A gripper's piston stem passes through the cylinder's roof into a greased chamber. This part guides the stem and carries its seal. Distances are from the roof's lower face.
- Roof: 5 mm thick, with a 30 mm hole. Nothing may stand above it.
- Stem: 21.93 mm over its chrome, 10 mm stroke at 70 mm/s.
- Seal: bought U-cup, 22 x 28 x 2.7 mm, facing the cylinder.
- Piston: at the top of its stroke it leaves a round room below the roof, 37 mm across and 8 mm deep.
- Pressure: up to 8 bar from below, none above.
- The joint with the roof must be airtight and stay put for life.
- Quantity: 300 a year.

Bronze runs well on a hard-chromed stem, so the bush is turned from phosphor bronze and needs no liner.

Its seat is 30.06 mm across for a 0.06 mm press fit, and 4.8 mm long to stay below the roof's upper face. It goes in from below, up to a 34 mm flange. Retaining compound on the seat makes the joint airtight, which a dry press fit can't promise. Air at 8 bar then pushes the bush upward with at least 0.8 × π/4 × (30² − 22²) = 261 N, so pressure can't drive the bush out.

The flange hangs 7.5 mm down, which leaves 0.5 mm to the piston, and houses the seal in a 28 mm groove, 3 mm wide.

The bore is turned to 22 mm. Pressing closes it by about 0.03 mm, which leaves 0.04 mm of play on the stem. Seat, bore and groove are cut in one chucking, so they run true to each other.

The part in build123d (millimetres):

```python
"""Stem bush."""

from build123d import *

LEAD_IN = 0.5
STEM_D = 22
BUSH_D, BUSH_PRESS, BUSH_L, BUSH_FLANGE_D, BUSH_FLANGE_T = 30, 0.06, 4.8, 34, 7.5
ROD_SEAL_D, ROD_SEAL_W, ROD_SEAL_Z = 28, 3, -6
DOWN = (Align.CENTER, Align.CENTER, Align.MAX)


def hole(d, depth, lead=0):
    Cylinder(d / 2, depth, align=DOWN, mode=Mode.SUBTRACT)
    if lead:
        Cone(d / 2, d / 2 + lead, lead, align=DOWN, mode=Mode.SUBTRACT)


def half_section(points, plane=Plane.XZ):
    with BuildSketch(plane) as section:
        with BuildLine():
            Polyline(*points, close=True)
        make_face()
    return section.sketch


r = (BUSH_D + BUSH_PRESS) / 2
with BuildPart() as bush:
    revolve(half_section([(STEM_D / 2 + LEAD_IN, -BUSH_FLANGE_T), (BUSH_FLANGE_D / 2 - LEAD_IN, -BUSH_FLANGE_T), (BUSH_FLANGE_D / 2, LEAD_IN - BUSH_FLANGE_T),
                          (BUSH_FLANGE_D / 2, 0), (r, 0), (r, BUSH_L - LEAD_IN), (r - LEAD_IN, BUSH_L), (STEM_D / 2 + LEAD_IN, BUSH_L),
                          (STEM_D / 2, BUSH_L - LEAD_IN), (STEM_D / 2, LEAD_IN - BUSH_FLANGE_T)]), Axis.Z)
    with Locations((0, 0, ROD_SEAL_Z + ROD_SEAL_W)):
        hole(ROD_SEAL_D, ROD_SEAL_W)

result = bush.part
```
